Design the plate that closes the top of a welded stand and carries a robot hanging through it. Dimensions are from its centre and top face.

- Below: four 50 x 50 angle posts, outer corners at ±290 in both directions, welded on.
- Sides: panels with their inner faces at ±311.
- Above: a ring Ø530 with a Ø380 bore. Eight M6 screws on Ø508 (first at 22.5°) reach 10.5 mm below the top face; twelve on Ø424 (first at 0°) reach 7.5 mm.
- Through the middle: a boss of Ø370 that dips 3 mm below the top face, and a Ø260 column.

The load is 600 N downward at the ring, plus a 300 N sideways push. Indoor use; 300 a year.

Twelve-millimetre S235 plate takes the M6 screws in threads of its own, so that no nuts are needed underneath, and it welds to the posts. The outline is 622 mm square, out to the panels. The Ø380 opening matches the ring's bore and clears the boss by 5 mm all round.

The narrowest strip beside the opening is 121 mm wide, 115 at a screw hole. If two opposite strips carried all 600 N over 580 mm, each would see 300 x 580/4 = 43,500 N mm on 115 x 12²/6 = 2,760 mm³, or 16 MPa.

A laser cuts outline and opening, and the twenty holes are tapped through. Outline and opening get a 0.5 mm chamfer on both faces, because powder coat thins on a sharp edge.

CAD program (build123d, mm):

```python
"""Top plate. Its underside lies at z = 0, and its top face, from which the brief measures, at z = 12."""

import math
from build123d import *

EDGE = 0.3
COATED_EDGE = 0.5  # chamfer of the stand's steel plates, as powder thins on a sharp edge
UP = (0, 0, 1)
BELOW = (Align.CENTER, Align.CENTER, Align.MAX)


def polar(radius, angle, x=0, y=0):
    return x + radius * math.cos(math.radians(angle)), y + radius * math.sin(math.radians(angle))


def circle(diameter, count, start=0, x=0, y=0):
    """Points evenly spaced on a bolt circle."""
    return [polar(diameter / 2, start + 360 * k / count, x, y) for k in range(count)]


STAND = 640
PANEL_T = 9
FRAME = STAND - 2 * PANEL_T
TOP_T = 12
TOP_OPENING = 380
SEAT_BOLTS = circle(508, 8, 22.5)
ADAPTER_BOLTS = circle(424, 12)


def spot(x, y, z, out=UP):
    """A place on a face, its Z axis pointing out of the metal."""
    return Location(Plane((x, y, z), z_dir=out))


def spots(points, z, out=UP):
    return [spot(x, y, z, out) for x, y in points]


def drill(at, diameter, depth):
    with Locations(*at):
        Cylinder(diameter / 2, depth, align=BELOW, mode=Mode.SUBTRACT)


def break_edges(plate, size=EDGE):
    """Chamfers all edges of a plate's underside and top."""
    levels = plate.faces().filter_by(Plane.XY).group_by(Axis.Z)
    chamfer([edge for face in levels[0] + levels[-1] for edge in face.edges()], size)


with BuildPart() as part:
    with BuildSketch():
        RectangleRounded(FRAME, FRAME, 2)
        Circle(TOP_OPENING / 2, mode=Mode.SUBTRACT)
    extrude(amount=TOP_T)
    break_edges(part, COATED_EDGE)
    drill(spots(SEAT_BOLTS + ADAPTER_BOLTS, TOP_T), 6, TOP_T)

result = part.part
```
